Design the moving body that joins a linear stage's guide block, drive nut and payload. The datum is the centre of the block's top: the block is 27 mm wide and 37.3 mm long over its end screws, with M3 threads 3.5 mm deep at ±10, ±7.5 mm. The 8 mm screw runs lengthwise 8 mm above. Its nut enters from the motor end: a 3.5 mm thick flange, 22 mm across with flats 15.6 mm apart, an 11.48 mm pilot, and M3 x 8 screws at ±7.2, ±4 mm about the axis. Customers' M4 screws sit on 20 x 15 mm, centred 7.5 mm toward the tail, and the load face must clear a fixed plate 16.5 mm up. Loads are 3 kg, centred up to 40 mm from those holes, and 45 N of thrust. Up to 44 mm length and 35 mm width are free. The yearly need is 2,000, for indoor use.

Thrust and payload meet here, so nut bore, block face and load face belong in one solid piece. I mill it from 6061-T6 flat bar, 30 mm wide and 38.5 mm long, which covers the block. Its top is 17.5 mm above the block, 1 mm over the fixed plate.

An 11.5 mm H7 bore takes the nut's pilot and puts the nut on the screw's line. The flange sinks into a pocket 3.2 mm deep with 0.25 mm of room around it. The pocket runs out through the underside, since the flange ends only 0.2 mm above the block.

M3 x 16 screws in counterbores 4.5 mm deep enter the block by 3 mm, within its 3.5 mm of thread. Their 3.4 mm holes alone would let the body shift 0.2 mm, so a 1 mm skirt on each side limits that to 0.05 mm. The M4 threads are 8 mm deep and stay more than 2 mm from the bore.

The model, in FreeCAD:

```python
"""Carriage."""

import math

import FreeCAD as App
import Part
from FreeCAD import Vector

WIDTH = 30
AXIS_Z = 29  # height of the screw above the stage's underside
LEAD_IN = 0.3  # chamfer at the nut's bore and on the skirts' inner edges
M3 = 3
M3_CORE = 2.5
M3_CLEAR = 3.4
SEAT_Z = 8
GUIDE_H = 13
BLOCK_W = 27
BLOCK_X = 20
BLOCK_Y = 15
CARRIAGE_L, CARRIAGE_H = 38.5, 17.5
SKIRT_H, SKIRT_PLAY = 1, 0.1
CARRIAGE_SINK_D, CARRIAGE_SINK = 6, 4.5  # for the knurled head of ISO 4762 M3
LOAD_D, LOAD_CORE, LOAD_X, LOAD_Y = 4, 3.3, 20, 15
LOAD_THREAD, LOAD_DRILL = 8, 10
FLANGE_D, FLANGE_FLATS, FLANGE_R, FLANGE_PROUD = 22, 15.6, 2, 0.3
FLANGE_T = 3.5
NUT_BORE = 11.5
NUT_PLAY = 0.25  # a side, round the flange
NUT_X, NUT_Z = 14.4, 8
NUT_THREAD, NUT_DRILL = 8.5, 9.25  # from the carriage's face
BLOCK_TOP = SEAT_Z + GUIDE_H
CARRIAGE_AXIS = AXIS_Z - BLOCK_TOP
NUT_POCKET = FLANGE_T - FLANGE_PROUD


def grid(across, along):
    return [(i * across / 2, j * along / 2) for i, j in ((-1, -1), (1, -1), (1, 1), (-1, 1))]


BLOCK_SPOTS = grid(BLOCK_X, BLOCK_Y)
LOAD_SPOTS = [(x, y + LOAD_Y / 2) for x, y in grid(LOAD_X, LOAD_Y)]
NUT_SPOTS = grid(NUT_X, NUT_Z)
DOWN = Vector(0, 0, -1)
INWARD = Vector(0, 1, 0)


def on_face(x, y):
    """A point on the carriage's face, measured from the screw's axis."""
    return Vector(x, -CARRIAGE_L / 2, CARRIAGE_AXIS + y)


def stepped_hole(point, direction, diameter, depth, wide_diameter, wide_depth):
    narrow = Part.makeCylinder(diameter / 2, depth, point, direction)
    wide = Part.makeCylinder(wide_diameter / 2, wide_depth, point, direction)
    return narrow.fuse(wide)


def flange_pocket():
    """Takes the nut's flange, and runs out through the carriage's underside."""
    radius = FLANGE_D / 2 + NUT_PLAY
    flat = FLANGE_FLATS / 2 + NUT_PLAY
    corner = FLANGE_R + NUT_PLAY

    # centre of the corner's arc, and the angle at which it meets the flange's circle
    cy = flat - corner
    cx = math.sqrt((radius - corner) ** 2 - cy**2)
    angle = math.atan2(cy, cx)
    middle = (angle + math.pi / 2) / 2
    end_x, end_y = radius * math.cos(angle), radius * math.sin(angle)
    mid_x, mid_y = cx + corner * math.cos(middle), cy + corner * math.sin(middle)

    edges = [
        Part.LineSegment(on_face(-cx, flat), on_face(cx, flat)).toShape(),
        Part.Arc(on_face(cx, flat), on_face(mid_x, mid_y), on_face(end_x, end_y)).toShape(),
        Part.Arc(on_face(end_x, end_y), on_face(0, -radius), on_face(-end_x, end_y)).toShape(),
        Part.Arc(on_face(-end_x, end_y), on_face(-mid_x, mid_y), on_face(-cx, flat)).toShape(),
    ]
    return Part.Face(Part.Wire(edges)).extrude(INWARD * NUT_POCKET)


side = WIDTH / 2
skirt = (BLOCK_W + SKIRT_PLAY) / 2
section = [
    (-side, -SKIRT_H),
    (-skirt - LEAD_IN, -SKIRT_H),
    (-skirt, -SKIRT_H + LEAD_IN),
    (-skirt, 0),
    (skirt, 0),
    (skirt, -SKIRT_H + LEAD_IN),
    (skirt + LEAD_IN, -SKIRT_H),
    (side, -SKIRT_H),
    (side, CARRIAGE_H),
    (-side, CARRIAGE_H),
]
points = [Vector(x, -CARRIAGE_L / 2, z) for x, z in section]
carriage = Part.Face(Part.makePolygon(points + points[:1])).extrude(INWARD * CARRIAGE_L)

carriage = carriage.cut(flange_pocket())
carriage = carriage.cut(Part.makeCylinder(NUT_BORE / 2, CARRIAGE_L, on_face(0, 0), INWARD))
for x, y in NUT_SPOTS:
    carriage = carriage.cut(stepped_hole(on_face(x, y), INWARD, M3_CORE, NUT_DRILL, M3, NUT_THREAD))
pocket_floor = on_face(0, 0) + INWARD * NUT_POCKET
carriage = carriage.cut(Part.makeCone(NUT_BORE / 2 + LEAD_IN, NUT_BORE / 2, LEAD_IN, pocket_floor, INWARD))

for x, y in BLOCK_SPOTS:  # MGN12C: four M3 on 20 x 15
    top = Vector(x, y, CARRIAGE_H)
    through = CARRIAGE_H + SKIRT_H
    carriage = carriage.cut(stepped_hole(top, DOWN, M3_CLEAR, through, CARRIAGE_SINK_D, CARRIAGE_SINK))
for x, y in LOAD_SPOTS:
    top = Vector(x, y, CARRIAGE_H)
    carriage = carriage.cut(stepped_hole(top, DOWN, LOAD_CORE, LOAD_DRILL, LOAD_D, LOAD_THREAD))

result = carriage.removeSplitter()
Part.show(result)
```
